The wheel described here pulls the bead chain of a roller blind inside a small battery drive. The householder puts it on by hand, with the chain round it.

Datum: the shaft's axis and the shoulder on which the wheel sits.

- Chain: 4.5 mm beads at 6 mm pitch on a thin string; both strands leave to the same side. Beads must enter and leave freely.
- Shaft: 5.94 mm diameter with two flats 4 mm apart, 7 mm long from the shoulder, chamfered at its end.
- Fixed wall round the wheel: 14.5 mm inside radius.
- A ring on the cover, 9.4 mm above the shoulder, stops the wheel coming off.
- Largest chain pull 49 N, with 0.57 N·m on the shaft, at up to 30 rpm.
- Dry, dusty room air; no lubrication.
- 60,000 a year.

Beads slide in and out of this wheel dry, so I choose acetal, injection moulded. Twelve pockets put 6 mm pitch on a circle of 6 / sin 15° = 23.2 mm. The flanges are 28 mm across, which covers the beads and leaves 0.5 mm to the fixed wall.

Ribs between the flanges push the beads, and a V-notch in each lets the string pass. The rim has to be formed by four radial slides. Flanks that face away from their slide lean back by about 16 degrees; the rest are nearly radial. Neither kind hooks a bead.

The bore copies both flats with 0.12 mm of play, so it goes on by hand, helped by a chamfer. With the chamfers taken off, about 6.1 mm engages. 570 N·mm then presses the flats' edges with about 30 MPa, which acetal bears; a single flat would double that. Five pockets from the back keep the hub's walls thin.

The part in CadQuery (millimetres):

```python
"""Chain wheel."""

import cadquery as cq

THIN = 1.6
DRAFT = 0.75
LEAD_IN = 0.35
INSIDE_R, ROOT_R = THIN / 2, THIN / 4  # inside corners between walls, and at the roots of ribs
SHAFT_D, JOURNAL_D, SHAFT_ZS, SHAFT_FLAT, WHEEL_PLAY = 6, 5.94, (3, 33.2), 2, 0.12
WHEEL_D, WHEEL_T, WHEEL_Z, PITCH_R, BEAD_D = 28, 9, 26.2, 11.6, 4.5
WHEEL_ROOT, FLANGE_RIM, FLANGE_ROOT = PITCH_R - BEAD_D / 2, 1.2, 1.9
RIBS = (12, 45)  # count, and the rib on which two of the four mould slides meet
RADIAL_FLANK, OPEN_FLANK = (0.68, 0.58), (1.27, -0.17)  # from a rib's middle, at its root and at its tip


def turned(profile):
    """Revolves a profile of (r, z) about the Z axis."""
    return cq.Workplane("XZ").polyline(profile).close().revolve(360, (0, 0, 0), (0, 1, 0))


rim, middle, (count, joint), (root, flange) = WHEEL_D / 2, WHEEL_T / 2, RIBS, (WHEEL_ROOT, FLANGE_ROOT)
notch = [(PITCH_R - 0.9, 0.85), (rim, 2.3)]

lower = [(0, 0), (rim - 0.3, 0), (rim, 0.3), (rim, FLANGE_RIM), (root, flange)]
spool = (
    turned(lower + [(r, WHEEL_T - z) for r, z in lower[::-1]])
    .edges("%CIRCLE")
    .edges(cq.selectors.RadiusNthSelector(0))
    .fillet(INSIDE_R)
)

groove = turned([(r, middle + s * half) for s in (-1, 1) for r, half in notch[::-s]])
wheel = spool
for angle in range(joint, joint + 360, 360 // count):
    # No flank hooks a bead: one that looks away from its slide leans back like a sprocket's
    right, left = (OPEN_FLANK if angle % 90 == away else RADIAL_FLANK for away in (75, 15))
    rib = (
        cq.Workplane("XY", origin=(0, 0, FLANGE_RIM / 2))
        .polyline([(root - 1, -right[0]), (rim - 0.5, -right[1]), (rim - 0.5, left[1]), (root - 1, left[0])])
        .close()
        .extrude(WHEEL_T - FLANGE_RIM)
        .rotate((0, 0, 0), (0, 0, 1), angle)
        .cut(groove)
    )
    wheel = wheel.union(rib)


def at_rib_root(edge):
    """Whether an edge is where a rib's flank meets the hub or the inside of a flange."""
    center = edge.Center()
    from_middle = abs(center.z - middle)
    return (
        edge.Length() > 2
        and edge.BoundingBox().zlen > 0.1
        and abs(center.y) > 0.1
        and (from_middle < 0.1 or from_middle > 2.5)
    )


# The flanks that the beads press on are rounded at their roots
wheel = wheel.edges().filter(at_rib_root).fillet(ROOT_R)

sectors = (
    cq.Sketch()
    .circle(root - 1.5)
    .circle(SHAFT_D / 2 + 1.5, mode="s")
    .parray(WHEEL_D / 2, 0, 360, 5)
    .rect(WHEEL_D, 1.1, mode="s")
    .reset()
    .vertices()
    .fillet(INSIDE_R + 0.2)
    .reset()
)
pockets = (
    cq.Workplane("XY")
    .placeSketch(sectors)
    .extrude(WHEEL_T - 1.5, taper=DRAFT)
    .faces(">Z")
    .edges()
    .fillet(INSIDE_R)
)
wheel = wheel.cut(pockets)

# Slides by hand onto the 6 mm shaft, 4 mm across its two flats; the cover keeps it on
bore_r, bore_flat, bore_depth = (JOURNAL_D + WHEEL_PLAY) / 2, SHAFT_FLAT + WHEEL_PLAY / 2, SHAFT_ZS[1] - WHEEL_Z
bore = (
    cq.Workplane("XY")
    .circle(bore_r)
    .extrude(bore_depth)
    .intersect(cq.Workplane("XY").box(2 * bore_flat, WHEEL_D, bore_depth, centered=(True, True, False)))
)
lead_r, lead_flat, lead_depth = bore_r + LEAD_IN, bore_flat + LEAD_IN, LEAD_IN + 0.1
lead_in = turned([(0, 0), (lead_r, 0), (lead_r - lead_depth, lead_depth), (0, lead_depth)]).intersect(
    cq.Workplane("XZ")
    .polyline([
        (-lead_flat, 0),
        (lead_flat, 0),
        (lead_flat - lead_depth, lead_depth),
        (lead_depth - lead_flat, lead_depth),
    ])
    .close()
    .extrude(WHEEL_D / 2, both=True)
)
wheel = wheel.cut(bore).cut(lead_in)

result = wheel
```
